In a progressive die's oily upper half, this plate locates the forming punches, whose 35 kN goes straight into a hardened backing above. In millimetres from the pilot's axis (x right, y rear), four bending punches fill x -20 to 20 and x 30 to 70, at y ±29 to ±52, a parting punch fills x -63 to -19, y ±12, and the Ø13 pilot and Ø16 guide pins at (0,±113) have heads 5 thick and 3 wider. Ø32 die springs pass through at (-19,±78) and (17,±78), a Ø19 spring bears on the underside round the pilot, M8 screws pull the plate up at (-53,±122) and (51,±122), and Ø8 dowels at (-28,±122) and (26,±122) follow once the pins have centred it; the next plate starts at x=73, the stripper comes within 35 of the backing, and we need 12 a year.

Since the punches push on the backing and not on this plate, it can stay soft. C45 also lets the dowel holes be reamed in place, after the guide pins have centred the plate. It is milled, bored and ground, and the punch windows are wire-eroded with 1 mm corners.

- **Thickness:** 30 mm, which leaves 5 mm above the stripper at its closest. Below the 5 mm head seats, pilot and pins are pressed into 25 mm of bore.
- **Head seats:** flat, and 1 mm wider than the heads, so the bores alone locate the pins.
- **Right-hand windows:** open at the plate's edge. The punches end at x = 70 and the next plate starts at 73, so there is no room for a useful wall.
- **Spring openings:** each pair of springs shares one slot, 69 x 33 mm. Separate 33 mm holes, 36 mm apart, would leave a 3 mm web.
- **Screws:** the M8 threads are in the plate itself, so no nuts are needed below it.

CAD program (CadQuery, mm):

```python
"""Forming punch plate. The pilot's axis is at x = -135, y = 0; the underside is at z = 0, and the backing lies on top."""

import cadquery as cq


def pairs(*spots):
    """Each spot, and its twin across the strip's centre line."""
    return [(x, side * y) for x, y in spots for side in (-1, 1)]


def around(centres, spots):
    return [(cx + x, cy + y) for cx, cy in centres for x, y in spots]


def rect(x0, x1, y0, y1):
    return [(x0, y0), (x1, y0), (x1, y1), (x0, y1)]


def twin(points):
    return [(x, -y) for x, y in reversed(points)]


def both_sides(points):
    return [points, twin(points)]


def boxed(points, margin):
    """The rectangle that clears an outline by a margin."""
    xs, ys = zip(*points)
    return rect(min(xs) - margin, max(xs) + margin, min(ys) - margin, max(ys) + margin)


STRIP_T = 1
PITCH = 50
GAP = 12
CARRIER = 20
X_PIERCE = 115
X_PREBEND, X_BEND, X_PART = (X_PIERCE - n * PITCH for n in (4, 5, 5.5))
CENTRE_D = 13  # the pilot's diameter in this plate
PUNCH_R = 1
ANVIL_W = 56
BENDER_L = 40
HEEL_Y = 52
OVERLAP = 2
PARTING = rect(X_PART - GAP / 2, X_PART + GAP / 2, -CARRIER / 2 - OVERLAP, CARRIER / 2 + OVERLAP)
PARTING_SCREW = [(-188, 0)]
PARTING_HEAD = boxed(PARTING + around(PARTING_SCREW, [(-10, 0)]), 0)
BENDER_Y = ANVIL_W / 2 + STRIP_T
BENDER = rect(-BENDER_L / 2, BENDER_L / 2, BENDER_Y, HEEL_Y)
BENDERS = [s for x in (X_PREBEND, X_BEND) for s in both_sides(around([(x, 0)], BENDER))]
FORM_X = (-206, -65)
FORM_W = 276
PLATE_CORNER, PLATE_EDGE = 3, 1
PUNCH_PLATE_T = 30
PIN_D = 16
HEAD_T = 5
HEAD_RIM = 3
PAD_BOLT, PAD_BOLT_PITCH = (-136, 78), 36  # two of the stripper's springs share one slot
FORM = dict(screws=pairs((-188, 122), (-84, 122)), dowels=pairs((-163, 122), (-109, 122)),
            slots=pairs(PAD_BOLT), pins=pairs((X_BEND, 113)), pilots=[(X_BEND, 0)])
SPRING_HOLE = 33


def slab(span, width, thickness, corner=PLATE_CORNER, edge=PLATE_EDGE):
    """A plate with chamfered corners and both rims chamfered."""
    return (
        cq.Workplane("XY")
        .polyline(rect(*span, -width / 2, width / 2))
        .close()
        .extrude(thickness)
        .edges("|Z")
        .chamfer(corner)
        .faces("<Z or >Z")
        .edges()
        .chamfer(edge)
    )


def window(points, height, radius=PUNCH_R):
    return cq.Workplane("XY").polyline(points).close().extrude(height).edges("|Z").fillet(radius)


def bender_ways():
    """Windows for the bending punches; the first two are open to the plate's edge."""
    return [[(x + 5 * (x >= FORM_X[1]), y) for x, y in points] for points in BENDERS]


part = (
    slab(FORM_X, FORM_W, PUNCH_PLATE_T)
    .faces(">Z")
    .workplane(origin=(0, 0, PUNCH_PLATE_T))
    .pushPoints(FORM["screws"] + FORM["dowels"])
    .hole(8)
    .pushPoints(FORM["slots"])
    .slot2D(PAD_BOLT_PITCH + SPRING_HOLE, SPRING_HOLE)
    .cutThruAll()
    .pushPoints(FORM["pins"])
    .cboreHole(PIN_D, PIN_D + HEAD_RIM + 1, HEAD_T)
    .pushPoints(FORM["pilots"])
    .cboreHole(CENTRE_D, CENTRE_D + HEAD_RIM + 1, HEAD_T)
)
for points in [PARTING_HEAD] + bender_ways():
    part = part.cut(window(points, PUNCH_PLATE_T))

result = part
```
